Chips from the cutter must not land on a router's cross shafts and screw. Please design a fixed shield in front of them that the carriage can travel past, because the carriage wraps around it.

Datum is the front face of the carriage's bearing block. The slide ahead of it leaves a gap of 4 mm. Plates above and below close that gap to 120 mm in height, centred on the screw. The shield runs between two uprights with inner faces 410 mm apart, a width that can stray by a few tenths. Each has two M3 threads, 42 mm above and below the screw, 10.5 mm forward of the datum. The carriage stops 10.5 mm short of each upright.

It carries no load but must not rattle or touch anything along 300 mm of travel. It is in full view. 400 a year.

Only a thin, flat sheet fits a 4 mm gap with air on both sides. At 0.91 mm thick, set near the middle, it leaves 1.5 mm to the slide and 1.6 mm to the block. Its 116 mm height leaves 2 mm above and below.

Stainless 304 resists scratching by chips and needs no paint that could flake into the guides. It is laser-cut, folded and polished, since customers look straight at it.

Each end has a 14 mm tab folded forward onto the upright. Forward is the way to the threads, and it keeps the screws out of the shafts' space. Shims, tab and M3 head together stand some 4.4 mm off the upright, well inside the 10.5 mm where the carriage stops. The cover is 409 mm wide over the tabs. At 410 mm, the whole nominal gap, the tabs couldn't give where the uprights stand closer: only 0.3 mm less would bow the face by some 7 mm, into the carriage. Shim washers at the screws fill the gap that is left between tabs and uprights, nominally 0.5 mm at each end. They are picked at assembly, together never thicker than the gap and less than 0.1 mm short of it. Shims 0.1 mm too thick would still bow the face by 4 mm, while screws that draw in a last 0.1 mm bring it less than 1 mm forward, of the 1.5 mm there. The holes are 3.6 mm, for M3.

The part in build123d (millimetres):

```python
"""Dust cover. Its front face is y = 0, 2.5 mm ahead of the bearing block's front face, and z = 0 is the height of the screw; a tab at each end is folded forward, toward -y, onto the upright."""

import math
from build123d import *

SIDES = (-1, 1)
UNDER_FACE = (Align.CENTER, Align.CENTER, Align.MAX)
PLATE = 15
SHEET_CLEAR = 3.6  # for M3 in a folded sheet
GANTRY_W = 440
INNER_X = GANTRY_W / 2 - PLATE
COVER_T, COVER_R, COVER_H, COVER_Y, COVER_TAB = 0.91, 1, 116, 449.5, 14
COVER_SCREW_Y, COVER_SCREWS = COVER_Y - 8, (-42, 42)
COVER_X = INNER_X - 0.5  # outside of the tabs; shim washers at the screws fill the gap to the uprights


def on(point, normal):
    """A place on a face: z points out of it."""
    return Plane(point, z_dir=normal).location


def drilled(points, normal, d, depth, point=False):
    with Locations(*[on(p, normal) for p in points]):
        Cylinder(d / 2, depth, align=UNDER_FACE, mode=Mode.SUBTRACT)
        if point:
            with Locations((0, 0, -depth)):
                Cone(0, d / 2, 0.3 * d, align=UNDER_FACE, mode=Mode.SUBTRACT)


def outline(corners):
    """A closed outline through corners (u, v) or (u, v, radius)."""
    with BuildSketch() as sketch:
        with BuildLine():
            Polyline(*[c[:2] for c in corners], close=True)
        make_face()
        for radius in sorted({c[2] for c in corners if len(c) > 2}):
            fillet([v for v in sketch.vertices() if any(c[2:] == (radius,) and math.dist(c[:2], (v.X, v.Y)) < 1e-6 for c in corners)], radius)
    return sketch.sketch


def mirrored(half):
    """The whole of an outline that is symmetric about u = 0."""
    return half + [(-c[0], *c[1:]) for c in reversed(half)]


section = mirrored([(COVER_X - COVER_T, 0, COVER_R), (COVER_X - COVER_T, -COVER_TAB), (COVER_X, -COVER_TAB), (COVER_X, COVER_T, COVER_R + COVER_T)])
with BuildPart() as sheet:
    extrude(outline(section), COVER_H / 2, both=True)
    for s in SIDES:
        drilled([(s * COVER_X, COVER_SCREW_Y - COVER_Y, z) for z in COVER_SCREWS], (s, 0, 0), SHEET_CLEAR, COVER_T)

result = sheet.part
```
